The main platform of a cleaning robot's chassis. Tanks, battery and electronics stand on it; running gear hangs below. Datum: middle of the drive axle, x sideways, y rearward, in mm.
- Supports below: rails at x ±236 to ±244, side plates out to ±300. Rear end y 138; nose cover's inner face y −765.
- Tank feet, M8 from below, straying 3: (±190, 100), (±190, −110), (±190, −440). Water: 120 kg.
- M6 from above: panel (0 and ±150, −518); 23 kg battery (±196, −593 and −623).
- M5 from above: (±118 and ±162, −742).
- M4 from below: shell (±267, −541), (±265, −585); lidars (±252, −646 and −674); filter, held by this plate, (−130, 60 and 132).
- Hangers 8 thick, with 30 wide tenons: x ±52 to ±60 at y −555; ±75 to ±83 at y −105.
- 40 mm grommets: (±205, −552), (203, −679). Spout, 10 across: (−254, −333).
- Wet surroundings; 300 a year.

Everything meets at this plate, so I make it one flat piece of S235, laser cut, with no seams between the interfaces. It is 6 mm thick, which gives the M6 screws six turns of thread without nuts.

The tank feet stand 46 mm inside the rails. The water isn't shared evenly, so I put a quarter of its 1,177 N on one foot. That bends the plate with 14 N m, about 25 MPa over a strip 92 mm wide.

The feet stray by 3 mm, so their M8 screws get 14 mm holes. The hangers' tenons enter slots of 8.3 × 30.3 mm, which place them for welding. Screws that end in this plate get tapped holes; those that pass into a neighbour get clearance holes.

The sides run out over the side plates to x ±300 and follow their dents. Ahead of them the outline narrows with the nose and ends at y −759, 6 mm short of the cover. The cut edges are brushed round and the plate is powder coated with the frame.

CAD program (CadQuery, mm):

```python
"""Top plate. The origin lies on the floor, 100 under the middle of the drive axle, so the plate lies at z 282 to 288."""

import math
import cadquery as cq

SIDES = (-1, 1)  # right, left
CLEAR = {3: 3.4, 4: 4.5, 5: 5.5, 6: 6.6, 8: 9}  # clearance holes, ISO 273 medium
ROTO_HOLE = 14
SKIN = 2
LUG = 8
HALF, FRAME_TOP, FRAME_T = 300, 288, 6
TANK_FRONT = -491
TAP_AT = (-333, 315)
CLEAN_FEET, WASTE_FEET = [(190, 100), (190, -110)], [(190, -440)]
SHELL_REAR, SHELL_FOOT, SHELL_WALL = -494, 329, 2.5
SHELL_TAPER = 3
SHELL_LEAN = 0.8
BOND = 0.1
SHELL_BRACKET_AT = 71
SIDE_LINE = [(299, 138), (299, -150, 3), (287, -168, 3), (299, -200, 3), (299, -350, 3), (264, -386, 3), (299, TANK_FRONT)]
LOOM_HOLE = (205, -552)
TAP_HOLE = (-254, TAP_AT[0])
PLATE_GROMMET = 40
EXHAUST_HOLE = (203, -679)
BASE_LINE = [(299, SHELL_REAR), (291, -696, 9), (188, -766, 25)]
BASE_TOP = 298
RIM_PAD_AT = (140, -742)
PAD_HOLES = 22
LOW_LIDAR = (252, -660)
LIDAR_HOLES = 14
DECK_PIVOT = (-555, 160)
LINK_X = 60
LIFT_PIVOT = (-105, 100)
LIFT_X = 83
TENON = (30, 5, 0.3)  # the hangers stand in slots, are welded in a jig, and are then drilled in line: width, length, play
PANEL_FOOT = [(-150, -518), (0, -518), (150, -518)]
BATTERY_Y = -608
BATTERY_STRAP = (50, 196, 15)
FILTER_AT, FILTER_EARS = (-130, 96), 36  # it hangs in the open under the frame's rear edge, where a hand unscrews its bowl


def both_halves(points):
    return [*points, *[(-p[0], *p[1:]) for p in reversed(points)]]


def beside(points, by):
    """The open line moved square to itself, to its left; corner radii follow."""
    ways = [(cq.Vector(*b[:2]) - cq.Vector(*a[:2])).normalized() for a, b in zip(points, points[1:])]
    line = []
    for p, a, b in zip(points, [ways[0], *ways], [*ways, ways[-1]]):
        q = cq.Vector(*p[:2]) + cq.Vector(-a.y - b.y, a.x + b.x) * (by / (1 + a.dot(b)))
        line.append((q.x, q.y, p[2] - by * math.copysign(1, a.cross(b).z) if len(p) == 3 and p[2] else 0))
    return line


def both(*points):
    """Points on the left side, each after its twin on the right."""
    return [(side * x, y) for x, y in points for side in SIDES]


def sin(degrees):
    return math.sin(math.radians(degrees))


def cos(degrees):
    return math.cos(math.radians(degrees))


PLATE_Z = FRAME_TOP - FRAME_T
SHELL_SIDE = cq.Plane(
    origin=(HALF, SHELL_REAR, SHELL_FOOT),
    xDir=(sin(SHELL_TAPER), cos(SHELL_TAPER), 0),
    normal=(cos(SHELL_TAPER), -sin(SHELL_TAPER), sin(SHELL_LEAN)),
)
BRACKET_FOOT = SHELL_SIDE.toWorldCoords((-SHELL_BRACKET_AT, BASE_TOP - SHELL_FOOT, -SHELL_WALL - BOND))
SHELL_BRACKET = cq.Plane(
    origin=(BRACKET_FOOT.x, BRACKET_FOOT.y, BASE_TOP),
    xDir=(sin(SHELL_TAPER), cos(SHELL_TAPER), 0),
    normal=(0, 0, 1),
)
SIDE_PAD_HOLES = [SHELL_BRACKET.toWorldCoords((side * PAD_HOLES, 28, 0)).toTuple()[:2] for side in SIDES]
FRONT_PAD_HOLES = [(RIM_PAD_AT[0] + side * PAD_HOLES, RIM_PAD_AT[1]) for side in SIDES]
NOSE_EDGE = [BASE_LINE[2], (-BASE_LINE[2][0], BASE_LINE[2][1])]
LOW_LIDAR_HOLES = [(LOW_LIDAR[0], LOW_LIDAR[1] + side * LIDAR_HOLES) for side in SIDES]
BATTERY_FEET = both(*((BATTERY_STRAP[1], BATTERY_Y + side * BATTERY_STRAP[2]) for side in SIDES))
FILTER_SCREWS = [(FILTER_AT[0], FILTER_AT[1] + side * FILTER_EARS) for side in SIDES]

edge = [*beside(SIDE_LINE, SKIN / 2), (292, TANK_FRONT - 5), *beside(BASE_LINE + NOSE_EDGE[1:], -7)[1:-1]]
outline = both_halves(edge)
hangers = both((LINK_X - LUG / 2, DECK_PIVOT[0]), (LIFT_X - LUG / 2, LIFT_PIVOT[0]))

plate = cq.Workplane("XY", origin=(0, 0, PLATE_Z)).polyline([p[:2] for p in outline]).close().extrude(FRAME_T)
for x, y, radius in (p for p in outline if len(p) == 3 and p[2]):
    plate = plate.edges(cq.selectors.NearestToPointSelector((x, y, PLATE_Z + FRAME_T / 2))).fillet(radius)

mortises = (
    cq.Workplane("XY", origin=(0, 0, PLATE_Z))
    .pushPoints(hangers)
    .rect(LUG + TENON[2], TENON[0] + TENON[2])
    .extrude(FRAME_T)
    .edges("|Z")
    .fillet(0.15)
)
plate = plate.cut(mortises)

# holes (diameter, places)
drillings = [
    (4, FILTER_SCREWS),
    (ROTO_HOLE, both(*CLEAN_FEET, *WASTE_FEET)),
    (6, PANEL_FOOT + BATTERY_FEET),
    (CLEAR[4], both(*SIDE_PAD_HOLES)),
    (5, both(*FRONT_PAD_HOLES)),
    (CLEAR[4], both(*LOW_LIDAR_HOLES)),
    (PLATE_GROMMET, [*both(LOOM_HOLE), EXHAUST_HOLE]),
    (18, [TAP_HOLE]),
]
for d, places in drillings:
    plate = plate.faces(">Z").workplane(origin=(0, 0, 0)).pushPoints(places).hole(d)

result = plate
```
